- Closes the back of a small robot's trunk and carries its battery, radio and main switch.
- Datum: trunk's centre plane at bow-axis height; x left, z up, y back from the trunk's front, in mm.
- Mounts at y = 34 on posts at (x, z) = (±37.2, 86.3) and a frame at (0, 9.2).
- Fifteen servo plugs stand in a row at z = 47, x = −20 to 18, and reach y = 39.3. A power plug at (14, 26) reaches y = 40.7. The switch's and the radio's plugs, at (−4, 60) and (−15, 60), reach y = 30.7. Fingers must pull them all with the panel on.
- Battery: 56 × 14 × 30, 48 g, removed daily.
- Switch: snaps into 13.5 × 8.5, behind a 2 mm wall. Pressing it mustn't tip the robot.
- Radio board: 16 × 24, two screws.
- Eight flat leads arrive from below and need an anchor.
- Arms swing outside x = ±52.5. A USB socket opens rearward above z = 93.
- Indoor use, 100 a year.

The servo plugs and the power plug stand higher than the mounting face, so a closed panel can't work. I make it a C, open to the left: a hand reaches the plugs from the side, and no lead has to be threaded through.

It is a 2.4 mm plate, filament-printed flat in PLA with everything else rising from it. A half fill and three walls stiffen the narrow spine.

The battery lies across the top in a rim 6 mm high, with 0.3 mm play a side. Slots beside it take a strap, and the opening runs on under its lower edge, so that with the battery off fingers reach the two plugs behind it.

The switch has its own housing at the right and looks upward, so a press goes down into the feet. Behind its 2 mm lip the housing widens by 0.8 mm a side for the snap wedges.

The radio stands on two bosses. At the bottom a cleat takes turns of spare lead, and a tie over it anchors the bundle. Three screws hold the panel.

The model, in CadQuery:

```python
"""Back panel."""

import cadquery as cq

WIRE_D = 1.1
PILOT_D = 1.6
CLEAR_D = 2.4
HEAD_BORE_D = 4.6
TIE_SLOT_W = 3.5
TIE_SLOT_T = 2
BUNDLE_LOOP = (12.2, 11.1)
PACK_SIZE = (56, 14, 30)  # two lithium polymer cells
STRAP_W, STRAP_T = 12, 1
RADIO_HOLES = [(-5, -9), (5, -9)]
SWITCH_CUT = (13.5, 8.5)
SWITCH_PANEL_T = 2  # what its wedges catch behind
FRAME_D = 34
UNO_BOSS_D = 5
POST_AT = (37.2, 86.3)
TONGUE_SCREW_Z = 9.2
PANEL_T, RIM_T, RIM_H, PACK_Z, PACK_PLAY, STRAP_Z = 2.4, 1.8, 6, 71.9, 0.3, 74.5
PANEL_CORNER, CUT_PLAY, SNAP_ROOM = 1.5, 0.1, 0.9
OPENING_X, OPENING_Z = 24, (31, 68)
PANEL_OUTLINE = [(-5, -7.5), (5, -7.5), (5, 13), (-1, 18), (-1, OPENING_Z[0]), (-OPENING_X, OPENING_Z[0]), (-OPENING_X, OPENING_Z[1]), (OPENING_X, OPENING_Z[1]),
                 (OPENING_X, 54.8), (31, 54.8), (31, 62), (41, 67.5), (41, 89), (-41, 89), (-41, 83.5), (-44, 80.5), (-44, 67.5), (-31, 62), (-31, 54.8),
                 (-28.5, 52), (-28.5, 15), (-11, 15), (-5, 9.5)]
CLEAT_W, CLEAT_Z = 7.4, (-3, TONGUE_SCREW_Z)  # the waist's spare leads are wound round it, and the legs' leads tied on top
SWITCH_AT, HOUSING_H, HOUSING_WALL, RADIO_AT, RADIO_BOSS_H = (-37.4, 48, 79), 10, 2.2, (-15.5, 22.8), 3.6


def block(x, y, z):
    """A box between two values on each axis."""
    return (
        cq.Workplane("XY")
        .box(abs(x[1] - x[0]), abs(y[1] - y[0]), abs(z[1] - z[0]))
        .translate((sum(x) / 2, sum(y) / 2, sum(z) / 2))
    )


def both(half, middle=0):
    return (middle - half, middle + half)


PANEL_SCREWS = [(POST_AT[0], POST_AT[1]), (-POST_AT[0], POST_AT[1]), (0, TONGUE_SCREW_Z)]


def make_back_panel():
    """Carries pack, switch and radio, and the cleat for the lower leads."""
    face_y = FRAME_D + PANEL_T
    face = cq.Plane(origin=(0, face_y, 0), xDir=(1, 0, 0), normal=(0, -1, 0))

    def plate(amount):
        return cq.Workplane(face).polyline(PANEL_OUTLINE).close().extrude(amount).edges("|Y").fillet(PANEL_CORNER)

    panel = plate(PANEL_T)

    # cradle of the pack, open at both ends for the strap, and below for fingers
    rim_y = (face_y, face_y + RIM_H)
    pack_x, pack_z = PACK_SIZE[0] / 2 + PACK_PLAY, PACK_SIZE[2] / 2 + PACK_PLAY
    cradle = (
        block(both(pack_x + RIM_T), rim_y, both(pack_z + RIM_T, PACK_Z))
        .edges("|Y").fillet(RIM_T)
        .cut(block(both(pack_x), rim_y, both(pack_z, PACK_Z)))
        .cut(block(both(OPENING_X), rim_y, (PACK_Z - PACK_SIZE[0], PACK_Z)))
        .cut(block(both(PACK_SIZE[0]), rim_y, both(STRAP_W / 2 + 1, STRAP_Z)))
        .intersect(plate(-RIM_H))
    )
    panel = panel.union(cradle)

    # cleat
    cleat_mid = sum(CLEAT_Z) / 2
    cleat = (
        cq.Workplane(face)
        .pushPoints([(0, cleat_mid)])
        .slot2D(CLEAT_Z[1] - CLEAT_Z[0] + CLEAT_W, CLEAT_W, 90)
        .pushPoints([(0, TONGUE_SCREW_Z)])
        .circle(HEAD_BORE_D / 2)
        .extrude(2 * WIRE_D - TIE_SLOT_T - BUNDLE_LOOP[0])
    )
    # tunnel that leads a cable tie under the cleat
    tie_way = block(both(BUNDLE_LOOP[1] / 2), (face_y, face_y + TIE_SLOT_T), both(TIE_SLOT_W / 2, cleat_mid))
    panel = panel.union(cleat.cut(tie_way))

    # housing of the switch, which looks upward, so that the press goes into the feet
    switch_x = both(SWITCH_CUT[1] / 2)
    housing = (
        block(both(SWITCH_CUT[1] / 2 + HOUSING_WALL), (face_y - SWITCH_AT[1], SWITCH_CUT[0] / 2 + SNAP_ROOM + HOUSING_WALL), (-HOUSING_H, 0))
        .cut(block(switch_x, both(SWITCH_CUT[0] / 2 + CUT_PLAY), (-HOUSING_H, 0)))
        .cut(block(switch_x, both(SWITCH_CUT[0] / 2 + SNAP_ROOM), (-HOUSING_H, -SWITCH_PANEL_T)))
        .translate(SWITCH_AT)
    )
    panel = panel.union(housing)

    # bosses of the radio, which stands on its side
    radio_points = [(RADIO_AT[0] - z, RADIO_AT[1] + x) for x, z in RADIO_HOLES]
    boss_h = PANEL_T + RADIO_BOSS_H
    bosses = cq.Workplane("XZ", origin=(0, FRAME_D, 0)).pushPoints(radio_points).circle(UNO_BOSS_D / 2).extrude(-boss_h)
    pilots = cq.Workplane("XZ", origin=(0, FRAME_D, 0)).pushPoints(radio_points).circle(PILOT_D / 2).extrude(-boss_h)
    panel = panel.union(bosses).cut(pilots)

    # strap slots and screw holes
    openings = (
        cq.Workplane(face)
        .pushPoints([(x, STRAP_Z) for x in both(PACK_SIZE[0] / 2 + STRAP_T / 2)])
        .rect(STRAP_T + 1, STRAP_W + 1)
        .pushPoints(PANEL_SCREWS)
        .circle(CLEAR_D / 2)
        .extrude(PANEL_T)
    )
    return panel.cut(openings)


result = make_back_panel()
```
